This plate is the backbone of a small racing quadcopter: it carries four motors, a board stack, six standoffs and two upright camera plates, and 2,000 are needed a year by a shop without carbon laminate. From the centre of the rotors, with the nose toward -y, the motors stand 70 mm out on lines 38.7 degrees off the x axis, each with four M2 screws on a 12 mm circle at 45 degrees to its line and a turning shaft end with a 4 mm clip that dips 1.4 mm below its foot; M3 standoffs stand at (±10.25, -49.5), M2 standoffs at (±8.5, 18) and (±8.5, 42.6), the stack's M2 screws at (±10, ±10), and camera plate tabs of 3.3 x 1 mm at x ±10, y -44.3 and -23.8. In a crash 100 N can press across the plate at any motor, and the camera lens, which reaches y -53.5 when tilted, must stay behind its edge.

The crash load sets the thickness. The weakest section, at the root of a rear arm, is 9.9 mm wide and 44 mm from the motor, so in 3.2 mm stock 100 N gives 100 x 44 / (9.9 x 3.2² / 6) = 260 MPa. FR4 bears about 400 MPa along its weave; 2.4 mm stock would see about 460 MPa. But the arms lie 38.7 degrees off the plate's axes: in a plate cut square to the sheet they run askew to the weave, where FR4 bears only about 200 MPa, and the crash load would break them. Each plate must be routed at 45 degrees to the weave, which then runs within 7 degrees of every arm and leaves over 300 MPa.

The bending moment falls toward the motor, so the arms taper to 7.2 mm before they widen into 15.4 mm pads for the feet. Radii of 4 and 7 mm ease the stress where the arms meet the body.

The plate is routed from sheet, so every inside corner is round. The camera slots are 4.6 x 1.2 mm with round ends, and their straight part of 3.4 mm takes the 3.3 mm tabs. A 5 mm hole under each motor frees its clip. Screw holes are 2.2 and 3.2 mm. The nose runs to about y -55, ahead of the lens. Windows under the camera and at the tail save mass, and a 4.4 mm hole lies outboard of each motor.

The part in CadQuery (millimetres):

```python
"""Bottom plate."""

import math
import cadquery as cq

M2_CLEAR = 2.2
M3_CLEAR = 3.2
WHEELBASE, ARM_ANGLE = 140, 38.7
ARM = WHEELBASE / 2
BOTTOM_T = 3.2
SIDE_T = 1
NOSE_POST, MID_POST, TAIL_POST = (10.25, -49.5), (8.5, 18), (8.5, 42.6)
NOSE_HALF, TAIL_HALF, NOSE_Y, TAIL_Y = 13.2, 11.4, -55.2, 46.2
ARM_ROOT, ARM_NECK = (15, 5.4), (57, 3.5)  # along the arm, half width
MOTOR_PAD = [(*ARM_NECK, 9), (63.5, 7.7, 4), (73.5, 7.7, 7)]
ARM_TIP, ARM_TIP_R, ROOT_R, WAIST_R = 86, 3, 4, 7
GUARD_AT, GUARD_D = 77.7, 4.4
CLIP_HOLE_D = 5
TAIL_END = [(TAIL_HALF, TAIL_Y - 0.3, 3), (3.8, TAIL_Y + 0.2, 1.5), (1.9, 38.2, 2)]
BOTTOM_WINDOWS = [[(3.8, 33.2, 1.2), (6.4, 36.5, 1.2), (3.8, 39.8, 1.2), (1.2, 36.5, 1.2)],
                  [(1.5, -40, 1.2), (6.5, -33, 1.2), (6.5, -27, 1.2), (1.5, -27, 1.2)]]  # under the camera
STACK_VENT_D = 11
CAMERA_W = 19  # micro FPV camera standard
TAB_YS = (-44.3, -23.8)
SLOT_L = 4.6
SLOT_W = 1.2
SIDE_X = (CAMERA_W + SIDE_T) / 2
FOOT_PCD = 12
STACK_PITCH = 20


def outline(corners):
    """A closed wire on XY from corners (x, y, radius)."""
    points, turns = [cq.Vector(x, y) for x, y, _ in corners], []
    for k, (p, (_, _, r)) in enumerate(zip(points, corners)):
        a, b = (points[k - 1] - p).normalized(), (points[(k + 1) % len(points)] - p).normalized()
        half = a.getAngle(b) / 2
        reach = r / math.tan(half)
        turns.append((p + a * reach, p + (a + b).normalized() * (r / math.sin(half) - r), p + b * reach))
    wire = cq.Workplane("XY").moveTo(turns[-1][2].x, turns[-1][2].y)
    for start, middle, end in turns:
        wire = wire.lineTo(start.x, start.y).threePointArc((middle.x, middle.y), (end.x, end.y))
    return wire.close()


def flipped(corners):
    return [(-c[0], *c[1:]) for c in reversed(corners)]


def symmetric(half):
    """The whole outline from its half at x > 0."""
    return half + flipped([c for c in half if c[0]])


def pair(x, y):
    return [(x, y), (-x, y)]


def on_arm(along, across, end=1):
    """A point of a left arm; across is positive toward the nose or tail."""
    c, s = math.cos(math.radians(ARM_ANGLE)), math.sin(math.radians(ARM_ANGLE))
    return along * c - across * s, end * (along * s + across * c)


def on_arms(along, across=0):
    """The same point on all four arms."""
    return [p for end in (1, -1) for p in pair(*on_arm(along, across, end))]


def arm_root(side, index, value, end=1):
    """Where an arm's edge reaches x (index 0) or y (index 1) = value."""
    a, b = (on_arm(u, side * w, end) for u, w in (ARM_ROOT, ARM_NECK))
    t = (value - a[index]) / (b[index] - a[index])
    return a[0] + (b[0] - a[0]) * t, a[1] + (b[1] - a[1]) * t


def arm_edge(end):
    """Round one arm from its side toward the body to its side toward the other arm."""
    return [*[(*on_arm(u, w, end), r) for u, w, r in MOTOR_PAD], (*on_arm(ARM_TIP, 0, end), ARM_TIP_R), *[(*on_arm(u, -w, end), r) for u, w, r in reversed(MOTOR_PAD)]]


MOTORS = on_arms(ARM)
FOOT = FOOT_PCD / 2 * math.sqrt(0.5)
FEET = [p for x in (FOOT, -FOOT) for y in (FOOT, -FOOT) for p in on_arms(ARM + x, y)]
STACK_HOLES = [(x * STACK_PITCH / 2, y * STACK_PITCH / 2) for x in (1, -1) for y in (1, -1)]
NOSE_POSTS, BODY_POSTS = pair(*NOSE_POST), pair(*MID_POST) + pair(*TAIL_POST)
TAB_SLOTS = [p for y in TAB_YS for p in pair(SIDE_X, y)]

plate = outline(symmetric([(0, NOSE_Y, 14), (NOSE_HALF, NOSE_Y + 3, 2.5), (*arm_root(1, 0, NOSE_HALF, -1), ROOT_R), *arm_edge(-1), (*arm_root(-1, 1, 0), WAIST_R),
                           *reversed(arm_edge(1)), (*arm_root(1, 0, TAIL_HALF), ROOT_R), *TAIL_END])).extrude(BOTTOM_T)
for window in BOTTOM_WINDOWS:
    for corners in (window, flipped(window)):
        plate = plate.cut(outline(corners).extrude(BOTTOM_T))

result = (
    plate.faces(">Z").workplane(origin=(0, 0, 0))
    .pushPoints([(0, 0)]).hole(STACK_VENT_D)
    .pushPoints(TAB_SLOTS).slot2D(SLOT_L, SLOT_W, 90).cutThruAll()
    .pushPoints(NOSE_POSTS).hole(M3_CLEAR)
    .pushPoints(BODY_POSTS + STACK_HOLES + FEET).hole(M2_CLEAR)
    .pushPoints(MOTORS).hole(CLIP_HOLE_D)
    .pushPoints(on_arms(GUARD_AT)).hole(GUARD_D)
)
```
